- Holds the two bearings on which a vehicle's drive unit swivels.
- Datum: swivel axis, underside of the carrier plate; z up.
- Carrier plate: 8 mm thick, 66.2 mm hole, clearance holes for four M6 × 16 screws from above on an 80 mm circle.
- Bearings: two 6006 (30 × 55 × 13 mm), the lower from z −10 to 3, the upper from z 25 to 38. A 36 mm sleeve stands between their inner rings.
- A sensor on the plate comes within 38 mm of the axis. A turning arm passes below z −14.
- Load: 430 N sideways at the floor, 162 mm below the datum, in any direction; 700 N upward.
- Slow swivelling, indoors. 200 a year.

Two bearing seats must share one axis, so this is a turned piece. C45 keeps its seats and threads well, and blackening doesn't change the fits.

The pull acts 158.5 mm below the lower bearing's middle. With 35 mm between the bearings' middles, the upper one takes 430 × 158.5/35 = 1.9 kN and the lower 2.4 kN.

The seats are bored 0.01 mm tight on the outer rings. Between them a land of 49 mm bore gives each ring a 3 mm shoulder and lets the sleeve through. The body is 65.95 mm outside, leaving a 5.5 mm wall, and it centres itself in the carrier's hole. That stays 5 mm clear of the sensor.

Below the plate a flange 92 mm wide and 10 mm thick bears against its underside, so upward load goes into the plate and not into the screws. Four M6 threads run through the flange.

CAD program (OpenSCAD, mm):

```openscad
// Swivel housing; z = 0 is the flange's underside, 10 below the underside of the carrier plate.

$fn = 192;
eps = 0.01;

HOUSING_H = 48;
HOUSING_D = 66;
HOUSING_PCD = 80;
FLANGE_H = 10;
SEAT = 0.01;

// Corners as [diameter, z], or [diameter, z, chamfer].
SWIVEL_HOUSING = [
    [55 - SEAT, 0, 0.5], [92, 0, 0.5], [92, FLANGE_H, 0.5],
    [HOUSING_D - 0.05, FLANGE_H], [HOUSING_D - 0.05, HOUSING_H, 1],
    [55 - SEAT, HOUSING_H, 0.5], [55 - SEAT, 35], [49, 35], [49, 13], [55 - SEAT, 13]
];

// The [radius, z] point of a section's corner.
function corner(c) = [c[0] / 2, c[1]];

// The point at a distance from p towards q.
function towards(p, q, distance) = p + (q - p) * distance / norm(q - p);

// The [radius, z] points of a turned section, with its chamfers worked out.
function chamfered(section) = let (n = len(section)) [
    for (k = [0 : n - 1])
        let (
            c = section[k],
            before = section[(k + n - 1) % n],
            after = section[(k + 1) % n]
        )
        each len(c) == 2
            ? [corner(c)]
            : [towards(corner(c), corner(before), c[2]),
               towards(corner(c), corner(after), c[2])]
];

// A turned piece, revolved about z.
module turned(section) {
    rotate_extrude()
        polygon(chamfered(section));
}

// Four places on a pitch circle.
module ring(pcd, start = 45) {
    for (k = [0 : 3])
        rotate([0, 0, start + 90 * k])
            translate([pcd / 2, 0, 0])
                children();
}

difference() {
    turned(SWIVEL_HOUSING);
    ring(HOUSING_PCD)
        translate([0, 0, -eps])
            cylinder(d = 6, h = FLANGE_H + 2 * eps);
}
```
